A rope hoist on a lift arm needs its main enclosure, 300 a year. Everything is measured from the drum's horizontal axis. Inside are two upright side plates, 15.9 mm thick and 80 mm apart, with five spacers reaching 110 mm from the axis, the rearmost 18° above the horizontal, and a motor and reducer up to 115 mm square in line with the drum. The flat front, 120 mm ahead of the axis, is held to the side plates, and to the arm outside, by four M8 screws, 12 mm above and 85 mm below the axis and 95.9 mm apart. Two countersunk M6 screws, 55 mm above the axis, hold it to the side plates alone. The rope leaves through the front 85 mm above the axis and wanders 20 mm sideways. Moulded covers lap 15 mm over both open ends. A 200 W resistor stands on top, cooling air must get in, and the rope's anchorage on the drum must be reachable. Indoors, up to 40 °C.

The enclosure has one section from end to end, so an extrusion gives it without seams. At about 12 kg/m and 280 mm each, 300 a year use roughly a tonne of 6063, enough to carry a die. Bent sheet would need a welded seam and a separate stiff front.

The section is 235 mm deep and 276 mm high, with a 5 mm wall. That clears the spacers all round, by 2.9 mm at the rearmost. The flat front bears directly on the side plates, so the M8 screws squeeze the wall and do not bend it.

The rest is milled and drilled in a jig. A 31 mm hole passes the 5 mm rope with its 20 mm of wander. Ten slots in the underside let air in and keep falling dirt out. An 88 × 60 mm hatch in the sloping top opens onto the drum for hooking in or changing the rope. Threads in the 5 mm wall take covers, glands, earth screw and resistor. Powder coating finishes it. The threads, the wall under the earth screw's terminal and the strips that bear on the side plates are masked, because the housing is earthed through bare metal there.

The part in build123d (millimetres):

```python
"""Hoist housing: x to the front, y up, z along the drum's axis from midway between the side plates."""

import math
from types import SimpleNamespace as Sizes
from build123d import *

PLATE_16 = 15.88
HOIST_HALF = 120
HOIST_CORNERS = [(HOIST_HALF, 114, 15), (10, 138, 150), (-94, 138, 35)]  # x, y, radius; the lower half is their mirror image
HOIST_BACK = (-124, 400)  # x and radius of the bowed back
HOUSING_FROM, HOUSING_TO, HOUSING_WALL = -200, 80, 5
VENT_L, VENT_W, VENT_X, VENT_Z = 56, 8, -36, (-170, -154, -138, -122, -106, -90, -74, -16, 0, 16)
COVER_LAP = 15
COVER_SCREW_X, COVER_SCREW_Z = -36, 8
HATCH = Sizes(length=88, width=60, cover=(102, 76), screws=(86, 58))  # in the sloping top: the rope is inspected and changed through it
FRAME_GAP = 80
FRAME_MID = FRAME_GAP / 2 + PLATE_16 / 2
MOUNT_Y, FRAME_SCREW_Y = (-85, 12), 55  # heights of the M8 and of the M6 screws in the front
DRUM = Sizes(pitch_d=170, d=169, start=-30, end=38.5, bore=140, play=0.15, web_bore=108, web=10, circle=124,
             lead=6, depth=2, floor=2.9, turns=5.1, anchor=12, slot=6.35, slot_ends=(-18, 3.5))  # a keyhole takes the rope's stop
GUIDE_SCREWS = 43
ROPE_WAY = 31
MAINS_ENTRY, SIGNAL_ENTRY, HOIST_EARTH = (90, -95), (90, -130), (-40, -95)  # y and z on the front wall
RESISTOR_ENTRY = (98, -165)
RESISTOR = Sizes(length=165, width=56, height=26, z=-65, holes=(175, 40))  # in free air, on top of the housing
CLEARANCE = {3: 3.4, 4: 4.5, 5: 5.5, 6: 6.6, 8: 9, 10: 11, 12: 13.5}
SUNK = 2.24  # a countersunk head, in diameters
DOWN = (Align.CENTER, Align.CENTER, Align.MAX)


def polar(radius, degrees):
    return radius * math.cos(math.radians(degrees)), radius * math.sin(math.radians(degrees))


def corners(length, width):
    return sorted({(sx * length / 2, sy * width / 2) for sx in (-1, 1) for sy in (-1, 1)})


def spread(plane, points):
    return [plane.shift_origin(plane.from_local_coords(point)) for point in points]


def drilled(places, d, depth):
    with Locations(*places):
        Cylinder(d / 2, depth, align=DOWN, mode=Mode.SUBTRACT)


def countersunk(places, screw, depth):
    drilled(places, CLEARANCE[screw], depth)
    with Locations(*places):
        Cone(screw / 2, SUNK * screw / 2, (SUNK - 1) * screw / 2, align=DOWN, mode=Mode.SUBTRACT)


def hoist_outline(grow=0, z=0):
    """The hoist's cross-section, grown or shrunk evenly."""
    points = [*HOIST_CORNERS, (HOIST_BACK[0], 0, HOIST_BACK[1]), *[(x, -y, r) for x, y, r in reversed(HOIST_CORNERS)]]
    with BuildSketch(Plane.XY.offset(z)) as sketch:
        Polygon(*[(x, y) for x, y, _ in points], align=None)
        for x, y, radius in points:
            fillet(sketch.vertices().sort_by_distance((x, y, 0))[0], radius)
        if grow:
            offset(amount=grow)
    return sketch.sketch


def front(y, z, x=HOIST_HALF):
    """A plane on the hoist's flat front wall."""
    return Plane((x, y, z), x_dir=(0, 0, 1), z_dir=(1, 0, 0))


def flank(side, y, z, x=COVER_SCREW_X):
    """A plane on the hoist's top (side 1) or bottom (side -1)."""
    return Plane((x, side * y, z), x_dir=(0, 0, 1), z_dir=(0, side, 0))


HOIST_TOP = HOIST_CORNERS[1][1]
COVER_MOUTHS = (HOUSING_TO - COVER_LAP, HOUSING_FROM + COVER_LAP)
COVER_SCREWS = [(side, z) for z in (COVER_MOUTHS[0] + COVER_SCREW_Z, COVER_MOUTHS[1] - COVER_SCREW_Z) for side in (1, -1)]
MOUNTS = [(y, side * FRAME_MID) for side in (1, -1) for y in MOUNT_Y]
FRAME_SCREWS = [(FRAME_SCREW_Y, side * FRAME_MID) for side in (1, -1)]
GUIDE_HOLES = [(DRUM.pitch_d / 2, side * GUIDE_SCREWS / 2) for side in (1, -1)]
SLOPE_FOOT, SLOPE_HEAD = (Vector(x, y) for x, y, _ in HOIST_CORNERS[:2])
HATCH_FACE = Plane((SLOPE_FOOT + SLOPE_HEAD) / 2, x_dir=(0, 0, 1), z_dir=(SLOPE_HEAD - SLOPE_FOOT).cross(Vector(0, 0, 1)))
HATCH_SCREWS = spread(HATCH_FACE, corners(*HATCH.screws))
BACK_RUN = HOIST_CORNERS[2][0] - HOIST_BACK[0]
BACK_SLOPE = math.degrees(math.atan2(BACK_RUN, HOIST_TOP))
RESISTOR_FACE = flank(1, HOIST_TOP, RESISTOR.z)
RESISTOR_SCREWS = spread(RESISTOR_FACE, corners(*RESISTOR.holes))
RESISTOR_GLAND = Plane((HOIST_BACK[0] + BACK_RUN * RESISTOR_ENTRY[0] / HOIST_TOP, *RESISTOR_ENTRY), x_dir=(0, 0, 1), z_dir=(*polar(1, 180 - BACK_SLOPE), 0))

through = 2 * HOUSING_WALL
with BuildPart() as housing:
    extrude(hoist_outline(0, HOUSING_FROM), HOUSING_TO - HOUSING_FROM)
    extrude(hoist_outline(-HOUSING_WALL, HOUSING_FROM), HOUSING_TO - HOUSING_FROM, mode=Mode.SUBTRACT)
    drilled([front(DRUM.pitch_d / 2, 0)], ROPE_WAY, HOUSING_WALL)
    drilled([front(*p) for p in GUIDE_HOLES], 5, through)
    drilled([front(*MAINS_ENTRY)], 12.2, HOUSING_WALL)
    drilled([front(*SIGNAL_ENTRY)], 16, HOUSING_WALL)  # M16 x 1.5
    drilled([RESISTOR_GLAND], 12, through)  # M12 x 1.5
    drilled([front(*HOIST_EARTH), *RESISTOR_SCREWS], 4, through)
    drilled([front(*p) for p in MOUNTS], CLEARANCE[8], through)
    countersunk([front(*p) for p in FRAME_SCREWS], 6, through)
    drilled([flank(side, HOIST_TOP, z) for side, z in COVER_SCREWS], 4, through)
    with BuildSketch(Plane.XZ.offset(HOIST_TOP)):
        with Locations(*[(VENT_X, z) for z in VENT_Z]):
            SlotOverall(VENT_L, VENT_W)
    extrude(amount=-through, mode=Mode.SUBTRACT)
    with BuildSketch(HATCH_FACE):
        SlotOverall(HATCH.length, HATCH.width)
    extrude(amount=-through, mode=Mode.SUBTRACT)
    drilled(HATCH_SCREWS, 4, through)

result = housing.part
```
